- 150 a year. It carries the worm that tilts a pipe crawler's camera, in a dry, sealed pocket of the fork arm.
- Datum: tilt axis; "out" is the distance from the head's middle along it.
- Fork: a boss 14.96 in diameter round the tilt bearing, up to 34.6 out. The pocket's floor is at 31 out, its radius 20. A ledge at 36.5 out, lower than 10 below the axis, has M2.5 threads 13.3 below, 5.5 ahead and 7.5 behind.
- Wheel on the axis: module 0.5, 30 teeth, 16.3 across, middle at 37 out.
- Worm: pitch diameter 7, tips 8, lying fore and aft above the wheel. It is screwed in lengthways past the wheel. Two flanged bearings 5 × 9 × 3, flange 10.2 × 0.6, with their outer faces 9.5 ahead and behind.
- A motor plate goes on the rear, with two M2 screws 0.8 above the axis, at 34.2 and 39.8 out.
- Cover: leaves room to 42.8 out and 17.7 above and below.
- Worm thrust: 67 N, both ways.

Worm and wheel mesh well only at the right distance: (15 + 7) / 2 = 11 mm. The bracket therefore centres itself on the fork's boss with a 15 bore, over 3.2 mm of depth, and the screws needn't place it. They hold it down, and their grip keeps it from turning on the round boss under the worm's thrust: 67 N × 7.5 mm = 0.5 N m.

Both worm bearings sit in one reamed hole of 9, so they are in line. The worm's 8 mm tips pass through it with 0.5 all round. The block is 17.8 long there, which puts the bearing flanges on its end faces. They carry the 67 N of thrust straight into the metal.

The bracket is milled from 6061-T6 plate in four set-ups. It fills the depth from 31.4 to 42.6, clear of pocket floor and cover. The wheel turns in a 16.8 recess, which breaks into the worm's hole where the teeth meet.

The foot is cut back to 36.5 to rest on the ledge, and its two screw heads are sunk. The rear face, at 12.5, has two M2 holes for the motor plate.

The part in build123d (millimetres):

```python
"""Tilt bracket. Carries the worm between two bearings. Its bore fits the boss round the tilt bearing, which sets the worm's distance from its wheel.
The y axis is the tilt axis, with 0 at the head's middle; out is -y, ahead is -x and up is z."""

from build123d import *

CLEAR = {1.6: 1.8, 2: 2.3, 2.5: 2.8, 3: 3.4, 4: 4.5, 5: 5.5}
PRESS = 0.01  # by which a bearing's seat is tight
ARM_OUT = 36.5
COVER_SCREW_Y = 38.5
TILT_M, TILT_Z, TILT_WORM_D, TILT_Y = 0.5, 30, 7, 37
TILT_BOSS_D = (15, 21)
TILT_BOSS_Y = (34.6, ARM_OUT)
TILT_WORM_Z = (TILT_M * TILT_Z + TILT_WORM_D) / 2
BRACKET_Y, BRACKET_HALF, BRACKET_REAR, BRACKET_TOP, BRACKET_LEDGE = (31.4, 42.6), 8.9, 12.5, 17.2, -10
BRACKET_SCREWS, TILT_PLATE_SCREWS = [(-5.5, -13.3), (7.5, -13.3)], [(-2.8, 0.8), (2.8, 0.8)]
X = Vector(1, 0, 0)
Y = Vector(0, 1, 0)
BASE = (Align.CENTER, Align.CENTER, Align.MIN)
CUT = Mode.SUBTRACT


def side(y):
    """The plane at that y, for sketches in (x, z); it faces -y."""
    return Plane.XZ.offset(-y)


def outline(*corners):
    """A polygon; a corner's third number is its radius."""
    with BuildSketch() as sketch:
        with BuildLine():
            Polyline(*[c[:2] for c in corners], close=True)
        make_face()
        for c in corners:
            if len(c) > 2:
                fillet(sketch.vertices().sort_by_distance((*c[:2], 0))[0], c[2])
    return Sketch([f if f.normal_at().Z > 0 else -f for f in sketch.faces()])


def oblong(u0, u1, v0, v1, r=0):
    return outline(*[(u, v, r) if r else (u, v) for u, v in ((u0, v0), (u1, v0), (u1, v1), (u0, v1))])


def pad(plane, shape, amount, mode=Mode.ADD):
    """Extrudes a flat shape from a plane, along the plane's normal."""
    extrude(plane * shape, amount, dir=plane.z_dir, mode=mode)


def holes(points, along, *steps, sink=0):
    """Holes from those points: steps of (diameter, depth), and a 90 degree countersink of diameter sink."""
    with Locations(*[Plane(p, z_dir=along) for p in points]):
        for d, depth in steps:
            Cylinder(d / 2, depth, align=BASE, mode=CUT)
        if sink:
            Cone(sink / 2, steps[0][0] / 2, (sink - steps[0][0]) / 2, align=BASE, mode=CUT)


(inner, outer), half, rear = BRACKET_Y, BRACKET_HALF, BRACKET_REAR
with BuildPart() as bracket:
    pad(side(-inner), outline((-11, -17, 4), (rear, -17, 2), (rear, 4), (half, 4, 1.7), (half, BRACKET_TOP), (-half, BRACKET_TOP), (-half, 4, 1.7), (-11, 4)), outer - inner)
    pad(side(-inner), oblong(-11, rear, -17, BRACKET_LEDGE + 0.3), ARM_OUT - inner, CUT)
    holes([(0, -inner, 0)], -Y, (TILT_BOSS_D[0], outer - inner), sink=TILT_BOSS_D[0] + 0.6)
    holes([(0, -outer, 0)], Y, (TILT_M * (TILT_Z + 2) + 0.8, outer - TILT_BOSS_Y[0]))
    for s in (-1, 1):
        holes([(s * half, -TILT_Y, TILT_WORM_Z)], -s * X, (9 - PRESS, 2 * half), sink=9.4)
    holes([(x, -outer, z) for x, z in BRACKET_SCREWS], Y, (CLEAR[2.5], outer - ARM_OUT), (5, outer - COVER_SCREW_Y))
    holes([(rear, y - TILT_Y, z) for y, z in TILT_PLATE_SCREWS], -X, (2, 6))

result = bracket.part
```
